Behind the wearer's right thigh, this hoop forms the rigid cradle of an exoskeleton's thigh cuff; it must suit girths of 450 to 600 mm, closed by a strap in front. With x outward from the hip drive's mounting face, y forward and z up the thigh from the cuff's middle, it is held on the link's flat inner face at x = -20 by four M4 threads at y = ±17.2, z = ±9, and clamps the strap's 4 mm cloth tail, squeezed to 3.5 mm, against that face. A 3 mm key must reach lock screws in the link at y = 0, z = 27, 17, 7 and -3, an 88 mm wide pad lies inside the hoop, the thigh presses back with 400 N at x = -90, and 100 are needed a year.

A closed ring would fit one girth only, and the leg would have to be threaded through it. So the hoop is an open cradle: flat along the link, round behind the thigh, then rising at 20° on the inner side, where it ends at about x = -135. The strap makes up the difference in girth.

The load stands about 65 mm from the flat leg and bends it with 26 N m. In 4 mm sheet, 70 mm wide, the section at the rear two countersinks keeps at least 139 mm³ and sees at most some 190 MPa. 5052-H32 would be close to its yield there; 7075-T6 has 500 MPa.

I laser-cut it and roll it to large radii, about 50 and 100 mm, which this hard alloy accepts in that thickness. The screw holes are countersunk so that no head presses into the pad. Four 4.5 mm holes let the key through. The pad overhangs the hoop by 9 mm on either side, and the corners are rounded by 6 mm.

The part in CadQuery (millimetres):

```python
"""Right cuff hoop."""

import math
import cadquery as cq

THIGH_TRAVEL = (-60, 60)
LINK_IN = -20
CLAMP_AT = (14, 34)
TICK_PITCH = 10
CUFF_X = 236
HOOP_W = 70
STRAP_T = 4
BAR_TIP = 145


def polar(r, angle, centre=(0, 0)):
    return centre[0] + r * math.cos(math.radians(angle)), centre[1] + r * math.sin(math.radians(angle))


def about(half, middle=0):
    return middle - half, middle + half


CUFF_SCREWS = [(x, y) for x in about(9) for y in about(17.2)]
HOOP_T, CUFF_PAD_T, CUFF_GRIP = 4, 4, 3.5  # the hoop clamps the strap's tail to the link
CUFF_FLOOR, CUFF_INNER, CUFF_SHOULDER, CUFF_SLOPE, HOOP_RISE, HOOP_RISE_X = -70, -156, 36, 22, 20, -115
STRAP_ROOT, CUFF_OUTER = LINK_IN - STRAP_T / 2, LINK_IN - CUFF_GRIP - HOOP_T - CUFF_PAD_T / 2
CORNER = 6


def under_strap(x, gap=0):
    """The point at x of the pad's middle line, where it lies under the strap's slope."""
    return x, CUFF_SHOULDER + (STRAP_ROOT - x) * math.tan(math.radians(CUFF_SLOPE)) - ((STRAP_T + CUFF_PAD_T) / 2 + gap) / math.cos(math.radians(CUFF_SLOPE))


def setback(r, turn):
    """From a corner of the pad's middle line to the start of its bend."""
    return r * math.tan(math.radians(turn / 2))


# the pad's bends, which the hoop follows on the outside
SIDE_R, FLOOR_R = 47, 96
SIDE_BEND = (CUFF_OUTER - SIDE_R, CUFF_FLOOR + SIDE_R)
FLOOR_BEND = (HOOP_RISE_X + setback(FLOOR_R, HOOP_RISE), CUFF_FLOOR + FLOOR_R)
TOP = under_strap(CUFF_OUTER)[1] - setback(12, 90 - CUFF_SLOPE)
TAIL = (HOOP_RISE_X - CUFF_INNER) / math.cos(math.radians(HOOP_RISE)) - setback(FLOOR_R, HOOP_RISE) - setback(34, 90 - HOOP_RISE)
NEAR, FAR = CUFF_PAD_T / 2, CUFF_PAD_T / 2 + HOOP_T


def tail_end(rise):
    """The end of the hoop, so far outside the pad's middle line."""
    return polar(TAIL, 180 - HOOP_RISE, polar(FLOOR_R + rise, 270 - HOOP_RISE, FLOOR_BEND))


first, last = [BAR_TIP + at + end for at, end in zip(CLAMP_AT, THIGH_TRAVEL)]
LOCKS_UNDER_HOOP = [CUFF_X - x for x in range(first, last + 1, TICK_PITCH) if x > CUFF_X - HOOP_W / 2]

hoop = (
    cq.Workplane("XY")
    .moveTo(CUFF_OUTER + NEAR, TOP)
    .lineTo(*polar(SIDE_R + NEAR, 0, SIDE_BEND))
    .threePointArc(polar(SIDE_R + NEAR, -45, SIDE_BEND), polar(SIDE_R + NEAR, -90, SIDE_BEND))
    .lineTo(*polar(FLOOR_R + NEAR, 270, FLOOR_BEND))
    .threePointArc(polar(FLOOR_R + NEAR, 270 - HOOP_RISE / 2, FLOOR_BEND), polar(FLOOR_R + NEAR, 270 - HOOP_RISE, FLOOR_BEND))
    .lineTo(*tail_end(NEAR))
    .lineTo(*tail_end(FAR))
    .lineTo(*polar(FLOOR_R + FAR, 270 - HOOP_RISE, FLOOR_BEND))
    .threePointArc(polar(FLOOR_R + FAR, 270 - HOOP_RISE / 2, FLOOR_BEND), polar(FLOOR_R + FAR, 270, FLOOR_BEND))
    .lineTo(*polar(SIDE_R + FAR, -90, SIDE_BEND))
    .threePointArc(polar(SIDE_R + FAR, -45, SIDE_BEND), polar(SIDE_R + FAR, 0, SIDE_BEND))
    .lineTo(CUFF_OUTER + FAR, TOP)
    .close()
    .extrude(HOOP_W / 2, both=True)
    .faces(">Y").edges("|X").fillet(CORNER)
)

# the tail's corners run on into the bend, so they are cut square to its end
inward = math.radians(-HOOP_RISE)
tip = cq.Plane(
    origin=(*tail_end((NEAR + FAR) / 2), 0),
    xDir=(math.cos(inward), math.sin(inward), 0),
    normal=(math.sin(inward), -math.cos(inward), 0),
)
edge = HOOP_W / 2
waste = (
    cq.Workplane(tip)
    .moveTo(-0.3, edge + 1)
    .lineTo(CORNER, edge + 1)
    .lineTo(CORNER, edge)
    .threePointArc(polar(CORNER, 135, (CORNER, edge - CORNER)), (0, edge - CORNER))
    .lineTo(-0.3, edge - CORNER)
    .close()
    .extrude(HOOP_T / 2 + 3, both=True)
)
hoop = hoop.cut(waste).cut(waste.mirror("XY"))

hoop = (
    hoop.copyWorkplane(cq.Workplane("ZY", origin=(LINK_IN - CUFF_GRIP - HOOP_T, 0, 0)))
    .pushPoints([(z, 0) for z in LOCKS_UNDER_HOOP])
    .hole(4.5)  # a key reaches the thigh's lock screws
    .pushPoints(CUFF_SCREWS)
    .cskHole(4.5, 8.96, 90)  # ISO 10642 M4
)

result = hoop
```
